A float must be tilted by hand and then locked on its bracket. This piece joins the two. Heights are from the pivot axis.

- Two fixed plates on the bracket have outer faces 53.9 mm apart. Each has an M6 pivot bolt and an M6 locking bolt 22 mm below it.
- The float's flat foot lies 20 mm above the pivot, with four M4 threads on a 42 × 28 mm rectangle, 42 mm along the tube.
- Swing: 50 degrees to each side of square, with a positive stop at both ends.
- Beside the plates, the bracket's curved base is about 35 mm below the pivot and must never be touched; its welds lie in the corner there.
- A hand pushes the float's head, 287 mm up, with 150 N from any side.
- Used wet, in fresh water; a single piece a year.

The swing shapes the cheeks. Each ends in a half round of 32 mm radius about the pivot, so its distance from the base stays the same at every angle.

A curved slot, 6.6 mm wide on a 22 mm radius, runs past the locking bolt. Its arc is cut to 49.2 degrees a side, which with the bolt's 0.3 mm play gives the 50 degree stop. That leaves 6.7 mm of metal outside the slot. Tightening the bolts clamps the cheeks against the fixed plates, so any angle can be held.

I cut it from 3.04 mm stainless 304 and bend both cheeks up from one blank. Holes and slots are cut flat in the same pass, and nothing is welded. The piece is 60 mm wide outside, so the cheeks stand 53.9 mm apart inside and meet the plates face to face. The inner bend radius is 4 mm. Four 4.5 mm holes in the 64 mm long floor take the float's screws.

CAD program (build123d, mm):

```python
"""Fork."""

from math import degrees
from build123d import *

M4_CLEAR = 4.5
M6_CLEAR = 6.6
M6 = 6
SWING = 50  # to each side of square to the tube
LOCK_R = 22  # from the pivot down to the lock bolts
SLOT_ANGLE = SWING - degrees((M6_CLEAR - M6) / 2 / LOCK_R)
FORK_T, FORK_W, FORK_LEN, FORK_BEND_R = 3.04, 60, 64, 4
CHEEK_H, CHEEK_DROP = 52, FORK_LEN / 2  # the drop is its half round under the pivot
FORK_BEND = FORK_BEND_R + FORK_T
FORK_RUNS = [(CHEEK_H - FORK_BEND, FORK_BEND, -90), (FORK_W - 2 * FORK_BEND, FORK_BEND, -90), (CHEEK_H - FORK_BEND, 0, 0)]
FORK_SCREW_PITCH = (42, 28)
FLOAT_FOOT = CHEEK_H - CHEEK_DROP


def run_line(start, heading, runs, inset=0):
    """A chain of tangent lines and arcs, `inset` to its left. A run is a straight, a radius and a turn to the left."""
    way = Vector(1, 0).rotate(Axis.Z, heading)
    point = Vector(start) + way.rotate(Axis.Z, 90) * inset
    with BuildLine() as chain:
        for straight, radius, turn in runs:
            if straight:
                point = Line(point, point + way * straight) @ 1
            if turn:
                point = JernArc(point, way, radius - (inset if turn > 0 else -inset), turn) @ 1
                way = way.rotate(Axis.Z, turn)
    return chain.wire()


def strip(plane, start, heading, runs, inset):
    """The section of a sheet that lies between a chain and its inset."""
    one, other = run_line(start, heading, runs), run_line(start, heading, runs, inset)
    with BuildSketch(plane) as section:
        with BuildLine():
            add([one, other])
            Line(one @ 0, other @ 0)
            Line(one @ 1, other @ 1)
        make_face()
    return section.sketch


def fork_places():
    return GridLocations(*FORK_SCREW_PITCH, 2, 2)


def fork_cheek():
    """The fork seen from the side, about its pivot. The slot's ends stop the float's swing."""
    half = FORK_LEN / 2
    with BuildSketch() as cheek:
        with BuildLine():
            Polyline((half, 0), (half, FLOAT_FOOT), (-half, FLOAT_FOOT), (-half, 0))
            CenterArc((0, 0), CHEEK_DROP, 180, 180)
        make_face()
        Circle(M6_CLEAR / 2, mode=Mode.SUBTRACT)
        with BuildLine(mode=Mode.PRIVATE) as path:
            CenterArc((0, 0), LOCK_R, 270 - SLOT_ANGLE, 2 * SLOT_ANGLE)
        SlotArc(path.edge(), M6_CLEAR, mode=Mode.SUBTRACT)
    return cheek.sketch


section, cheek = strip(Plane.YZ, (-FORK_W / 2, -CHEEK_DROP), 90, FORK_RUNS, -FORK_T), Plane.XZ * fork_cheek()
with BuildPart() as fork:
    extrude(section, amount=FORK_LEN, both=True)
    extrude(cheek, amount=FORK_W, both=True, mode=Mode.INTERSECT)
    with Locations((0, 0, FLOAT_FOOT)), fork_places():
        Hole(M4_CLEAR / 2, 2 * FORK_T)

result = fork.part
```
